Four sealed lead-acid blocks ride in the hull of a tracked carrier, and this part keeps their feet in place. Each block is 135 mm wide, 224 mm long and weighs 14.5 kg. Its bottom edges are bevelled by 4 mm. They stand two by two, with 3 mm between them for dividers.

Measured from the middle of the group, two steel cross members, each 40 mm wide, run crosswise under the part at 113 mm ahead and behind, and the part is welded to them. Hold-down nuts stand on them and leave 144 mm free to each side of the middle. Bars over the blocks hold them down; your part only has to stop them from sliding, which on a 10° ramp means about 100 N for all four. Condensation and splashes must not collect under them. We build 50 carriers a year.

A shallow folded tray does this with one sheet. It is 2 mm S235, laser cut, with a flange bent up on each side. At 50 a year no press tool would pay.

The inside measures 274 x 452 mm. The blocks with their gaps take 273 x 451, so they have half a millimetre all round. Their bevelled edges clear the 2 mm radius inside the bends. Over its flanges the tray is 278 mm wide, which leaves 5 mm to the nuts on either side.

The flanges hold the lowest 24 mm of the blocks, plenty for 100 N. They stop short of the corners, so the corners need no welding and let water out. A 12 mm drain in the middle falls between the two cross members. Each row of blocks stands almost exactly over a member, so the thin floor hardly bends.

CAD program (OpenSCAD, mm):

```openscad
// Battery tray.

$fn = 96;

BOX_T = 2;   // sheet thickness
BEND_R = 2;  // inside radius
BATTERY = [135, 224, 178];
BATTERY_GAP = 3;
TRAY_H = 22;
eps = 0.01;

a = BATTERY[0] + BATTERY_GAP / 2 + 0.5 - BEND_R;
b = BATTERY[1] + BATTERY_GAP / 2 + 0.5 - BEND_R;

// Points of a quarter bend, from the flat sheet to the upright leg.
function bend(r) = [
    for (i = [0 : $fn / 4])
        let (angle = i * 360 / $fn)
        [r * sin(angle), BOX_T + BEND_R - r * cos(angle)]
];

function reversed(points) = [for (i = [len(points) - 1 : -1 : 0]) points[i]];

// A bend off an edge along Y, and the upright leg after it.
module flange(width, leg) {
    top = BOX_T + BEND_R + leg;
    rotate([90, 0, 0])
        linear_extrude(width, center = true)
            polygon(concat(
                [[-eps, 0]],
                bend(BEND_R + BOX_T),
                [[BEND_R + BOX_T, top], [BEND_R, top]],
                reversed(bend(BEND_R)),
                [[-eps, BOX_T]]
            ));
}

// Round hole through the sheet.
module drill(d, depth = 12) {
    cylinder(d = d, h = depth, center = true);
}

difference() {
    union() {
        translate([-a, -b, 0])
            cube([2 * a, 2 * b, BOX_T]);
        for (way = [0, 180]) {
            rotate(way)
                translate([a, 0, 0])
                    flange(2 * (b - 3), TRAY_H);
            rotate(way + 90)
                translate([b, 0, 0])
                    flange(2 * (a - 3), TRAY_H);
        }
    }
    drill(12);  // drain
}
```
